- Brings the balls of a ball nut back from one end of their groove to the other. One return for each nut, 3,000 nuts a year.
- Datum: nut block's underside z = 0, screw axis along x at z = 15, block's middle x = 0.
- Balls 2.381 mm, on a circle of 6.3 mm radius round the axis, right-handed lead 10 mm. They leave and enter the groove at (12.5, -6.3) and (-12.5, 6.3), at axis height.
- Room: a slot 6 mm wide and 6 mm deep in the underside, with round ends centred at (13.4, -6.3) and (-13.4, 6.3). From each centre a 6 mm hole rises to axis height and breaks into the 12.4 mm nut bore. A strap 7 mm wide crosses the middle of the slot from below and holds the return in; the slot's ends stay open.
- The screw, 12 mm across, turns beside it at up to 4,200 rpm. Balls pass at about 1.4 m/s.
- Greased.

The channel bends twice inside a closed body, so no core could be drawn out of a single piece. I split the return along the middle of the channel. The path looks the same after half a turn, so both halves come from one cavity. Moulded acetal slides well against greased steel balls.

The channel is 2.7 mm across, 0.3 mm over the ball, with 3.5 mm bends where it turns from the legs into the slot. The body is 5.8 mm wide, 0.2 mm less than its slot.

At the top each leg leans along the groove's tangent, so the balls leave without a corner. A finger of 1 mm radius follows the screw's groove there and lifts them out. It stays 0.19 mm clear of the groove. The rest of the top is cut back to the 12.4 mm nut bore.

Each half has a 1.4 mm peg and a 1.36 mm hole for the other's peg, so the filled return holds together while it is fitted.

The model, in build123d:

```python
"""Nut return. One of two like halves of the ball return

The nut block's underside is at Z = 8 here, not 0. X runs along the slot, 25.2 degrees from the screw."""

import functools
import math
from build123d import *

AXIS_Z = 23  # screw; 15 over the nut block's underside
LEAD = 10
NUT_TURNS = 2.5
BALL_CIRCLE_R = 6.3
LEAD_ANGLE = math.atan2(LEAD, 2 * math.pi * BALL_CIRCLE_R)
NUT_BORE = 12.4
CARRIAGE_L = 54
CARRIAGE_Z = 8
PICKUP_X, PICKUP_DROP = NUT_TURNS * LEAD / 2, 3.5  # the balls leave the groove along its tangent
LEG_X = PICKUP_X + PICKUP_DROP * math.tan(LEAD_ANGLE)
LEG_U = math.hypot(LEG_X, BALL_CIRCLE_R)
DIAGONAL = -math.degrees(math.atan2(BALL_CIRCLE_R, LEG_X))
RETURN_SLOT_W, RETURN_SLOT_Z, RETURN_PLAY = 6, 14, 0.2
TUBE_D, TUBE_Z, TUBE_BEND = 2.7, 11, 3.5
FINGER_R, FINGER_Z = 1, 20
FINGER_ANGLE = 45  # round the screw, from the pick-up to the finger's middle, where it lies true to the groove
PEG_D, PEG_L, PEG_PRESS = 1.4, 1.2, 0.04  # each half has a peg, and a hole for the other's
PEG_U, PEG_Z = LEG_U + 1, 9.7
UP = (Align.CENTER, Align.CENTER, Align.MIN)
DOWN = (Align.CENTER, Align.CENTER, Align.MAX)


def face_x(x, way=1):
    """A face at x that looks along way; its own x and y are way * Y and Z."""
    return Plane((x, 0, 0), x_dir=(0, way, 0), z_dir=(way, 0, 0))


def face_y(y):
    """A face at -y that looks toward -Y; its own x and y are X and Z."""
    return Plane.XZ.offset(y)


@functools.cache
def return_channel():
    """The balls' way through the nut return, whose X runs along the slot."""
    top, bend = AXIS_Z - PICKUP_DROP, TUBE_Z + TUBE_BEND
    with BuildPart() as channel:
        with BuildLine(Plane.XZ) as path:
            FilletPolyline((-LEG_U, top), (-LEG_U, TUBE_Z), (LEG_U, TUBE_Z), (LEG_U, top), radius=TUBE_BEND)
        with BuildSketch(Plane.XY.offset(top)):
            with Locations((-LEG_U, 0)):
                Circle(TUBE_D / 2)
        sweep(path=path.line)
        for side in (1, -1):
            mouth = Vector(side * PICKUP_X, -side * BALL_CIRCLE_R, AXIS_Z).rotate(Axis.Z, -DIAGONAL)
            for centre in ((side * LEG_U, 0, top), mouth):
                with BuildSketch(Plane(centre)):
                    Circle(TUBE_D / 2)
            loft()
    return channel.part


@functools.cache
def return_relief():
    """The screw's room in the nut return, less the finger that lifts the balls out of the groove.
    Drawn with X along the screw, then turned to the slot."""
    bend = BALL_CIRCLE_R / math.cos(LEAD_ANGLE) ** 2
    with BuildPart() as relief:
        with Locations(Pos(PICKUP_X + LEAD * FINGER_ANGLE / 360, 0, AXIS_Z) * Rot(FINGER_ANGLE, 0, 0)):
            with Locations((0, bend - BALL_CIRCLE_R, 0)), Locations(Rot(0, 90 - math.degrees(LEAD_ANGLE), 0)):
                Torus(bend, FINGER_R)
        finger = split(bisect_by=Plane.XY.offset(FINGER_Z), keep=Keep.BOTTOM)
        with Locations(face_x(0)), Locations((0, AXIS_Z)):
            Cylinder(NUT_BORE / 2, CARRIAGE_L, mode=Mode.REPLACE)
        add(finger, mode=Mode.SUBTRACT)
    return relief.part.rotate(Axis.Z, -DIAGONAL)


@functools.cache
def return_peg():
    with BuildPart() as peg:
        with Locations(face_y(0)), Locations((PEG_U, PEG_Z)):
            Cylinder(PEG_D / 2, PEG_L, align=UP)
        chamfer(peg.edges().sort_by(Axis.Y)[0], 0.3)
    return peg.part


@functools.cache
def return_peg_hole():
    with BuildPart() as hole:
        with Locations(face_y(0)), Locations((-PEG_U, PEG_Z)):
            Cylinder((PEG_D - PEG_PRESS) / 2, PEG_L + 0.1, align=DOWN)
    return hole.part


width = RETURN_SLOT_W - RETURN_PLAY
with BuildPart() as half:
    with BuildSketch(Plane.XY.offset(CARRIAGE_Z)):
        SlotCenterToCenter(2 * LEG_U, width)
    extrude(amount=RETURN_SLOT_Z - CARRIAGE_Z)
    with Locations((LEG_U, 0, CARRIAGE_Z), (-LEG_U, 0, CARRIAGE_Z)):
        Cylinder(width / 2, AXIS_Z - CARRIAGE_Z, align=UP)
    split(bisect_by=Plane.XZ, keep=Keep.BOTTOM)
    add(return_channel(), mode=Mode.SUBTRACT)
    add(return_relief(), mode=Mode.SUBTRACT)
    add(return_peg())
    add(return_peg_hole(), mode=Mode.SUBTRACT)

result = half.part
```
